In a tracked robot's welded running gear, a pair of upright members joins the wheel beam to the arm that holds it. Design one member; it must fit either side of the beam. Datum: the beam's axis, directly below the arm.

- Beam: 50 x 50 mm hollow section, along the track.
- Arm: hollow section 80 mm wide, 60 mm high, with 4 mm walls and outer corners of 8 mm radius, centred 115 mm up; it passes through the member.
- A 32 mm axle boss crosses on the datum, with others 152 mm fore and aft.
- A tensioner block stands on the beam 91 to 107 mm ahead, from 25 to 65 mm up, and should be welded to the member too.
- Wheels turn 40 mm from the beam's middle plane. Belt lugs pass 175 mm up.
- In-plane load up to 13 kN, up or down, from weight and turning.
- Mud and stones. 400 a year.

The beam's side is 25 mm from its middle plane and the wheels turn at 40, so only 15 mm remain for the member and its welds. A flat plate fits: 6 mm S355, laser-cut, with 9 mm left to the wheels. Its outline is symmetrical, so one pattern serves both sides.

The arm passes through an 80.4 x 60.4 mm opening, close enough to weld all round. At that height the plate is about 147 mm wide, which leaves 67 x 6 = 400 mm² beside the opening. 13 kN gives 32 MPa there.

The foot spreads to ±115 mm for long welds on the beam. That reaches past the tensioner block, yet stays 21 mm clear of the next bosses. A notch in the middle clears the boss on the datum.

The lower edge stops 10 mm above the beam's underside, so a fillet weld has a ledge. The top ends at 157 mm, under the lugs. Powder coat covers the finished weldment.

CAD program (FreeCAD, mm):

```python
"""Frame leg, drawn with x along the track and y up from the ground: the beam's axis lies at y = 93."""

import math

import FreeCAD as App
import Part
from FreeCAD import Vector

WELD_GAP = 0.2
ARM_W = 80
ARM_H = 60
ARM_WALL = 4
ARM_Z = 208
LEG_T = 6
LEG = [(-115, 78, 4), (-42, 78, 4), (-26, 150, 16), (26, 150, 16), (42, 78, 4), (115, 78, 4), (115, 120, 20), (54, 250, 12), (-54, 250, 12), (-115, 120, 20)]


def outline(points):
    arcs = []
    for i, (x, y, radius) in enumerate(points):
        corner = Vector(x, y, 0)
        before = Vector(*points[i - 1][:2], 0) - corner
        after = Vector(*points[(i + 1) % len(points)][:2], 0) - corner
        before.normalize()
        after.normalize()
        half = before.getAngle(after) / 2
        inward = before + after
        inward.normalize()
        setback = radius / math.tan(half)
        start = corner + before * setback
        middle = corner + inward * (radius / math.sin(half) - radius)
        end = corner + after * setback
        arcs.append((start, middle, end))

    edges = []
    for i, (start, middle, end) in enumerate(arcs):
        edges.append(Part.Arc(start, middle, end).toShape())
        edges.append(Part.LineSegment(end, arcs[(i + 1) % len(arcs)][0]).toShape())
    return Part.Face(Part.Wire(edges))


def arm_opening(y):
    w = ARM_W / 2 + WELD_GAP
    h = ARM_H / 2 + WELD_GAP
    r = 2 * ARM_WALL
    return outline([(y - w, ARM_Z - h, r), (y + w, ARM_Z - h, r), (y + w, ARM_Z + h, r), (y - w, ARM_Z + h, r)])


leg = outline(LEG).extrude(Vector(0, 0, LEG_T))
leg = leg.cut(arm_opening(0).extrude(Vector(0, 0, LEG_T)))

result = leg
Part.show(result)
```
